Each track of an underwater crawler needs a cover over its upper run, which also carries a work lamp at the front. x runs back from the front axle, heights are from the floor.

- It fills the 106.65 mm between the hull's upright wall and an outer side plate, and is welded to both. From x = 39 to 860 the wall's top is at 488 mm, and carries a welded rim 7.94 mm thick, flush with the wall's outer face. Ahead of that the wall runs on to x = -142, and rises to 560 mm.
- The belt's top is at 296 mm; keep 50 mm clear of it for mud.
- Nothing above 505 mm, where hoses cross.
- Lamp: 92 × 92 mm, 0.3 kg, facing ahead and at most 40 degrees upward. Two M5 screws from behind, 60 mm apart across the width; a 12 mm lead stub in the middle.
- The lead enters the wall at x = 300, height 440, and should be sheltered.
- 80 a year, left and right if possible from one drawing.

This is a cover with a small lamp on it, so thin sheet will do: 1.9 mm S235, cut by laser and folded. With both long edges welded, it needs no ribs.

Three bends make the profile. The top lies at 490 mm, just over the wall's edge and under the hoses; there its inner edge is welded to the rim. At the front a face 113 mm long slopes down. Between its bends about 105 mm stay flat, which takes the 92 mm lamp and aims it 36 degrees above straight ahead. Below, a short lip turns back under the lamp and ends at 358 mm, 62 above the belt. The rear slopes down to 440 mm. The lamp's lead runs to the wall in the shelter underneath.

The lamp's holes, 16 mm for the lead and two of 5.5 mm, lie symmetrically about the middle of the width, so the same piece fits left and right.

CAD program (build123d, mm):

```python
"""Fender. x runs back from the front axle, y up from the floor, and z across the width from one long edge."""

import math
from build123d import *

T19 = 1.9
T6 = 6.35
CLEAR = {3: 3.4, 4: 4.5, 5: 5.5, 6: 6.6, 8: 9, 10: 11, 12: 13.5, 16: 17.5}  # clearance holes
COVER_Y = 297
WALL_Y = 184
BOX_BACK = 860
FENDER_PATH = [(BOX_BACK, 440), (820, 490), (108, 490), (42, 398), (84, 358)]
FENDER_Y, FENDER_BEND = WALL_Y + T6, 4
FENDER_W = COVER_Y - FENDER_Y
LAMP_SCREWS = 30


def folded(path, thickness, radius):
    """The section of a sheet whose outer face follows the path, which turns left at each bend."""
    points = [Vector(*p) for p in path]
    lefts = [(b - a).normalized().rotate(Axis.Z, 90) for a, b in zip(points, points[1:])]
    mitres = [(a + b) / (1 + a.dot(b)) for a, b in zip(lefts, lefts[1:])]
    inner = [p + m * thickness for p, m in zip(points, [lefts[0], *mitres, lefts[-1]])]
    with BuildSketch() as section:
        with BuildLine():
            FilletPolyline(*points, radius=radius + thickness)
            FilletPolyline(*inner, radius=radius)
            Line(points[0], inner[0])
            Line(points[-1], inner[-1])
        make_face()
    return section.sketch


def aim(at, z, x=None):
    return Location(Plane(origin=at, z_dir=z, x_dir=x))


def on_path(path, face, along, z=0):
    """On the outer face of a folded sheet: z out of it, x along the path."""
    a, b = Vector(*path[face]), Vector(*path[face + 1])
    way = (b - a).normalized()
    return aim(a + way * along + Vector(0, 0, z), way.rotate(Axis.Z, -90), way)


LAMP_SEAT = on_path(FENDER_PATH, 2, math.dist(*FENDER_PATH[2:4]) / 2, FENDER_W / 2)

with BuildPart() as fender:
    extrude(folded(FENDER_PATH, T19, FENDER_BEND), FENDER_W)
    with BuildSketch(Plane(LAMP_SEAT)):
        Circle(8)  # the lamp's lead
        with Locations((0, -LAMP_SCREWS), (0, LAMP_SCREWS)):
            Circle(CLEAR[5] / 2)
    extrude(amount=-T19, mode=Mode.SUBTRACT)

result = fender.part
```
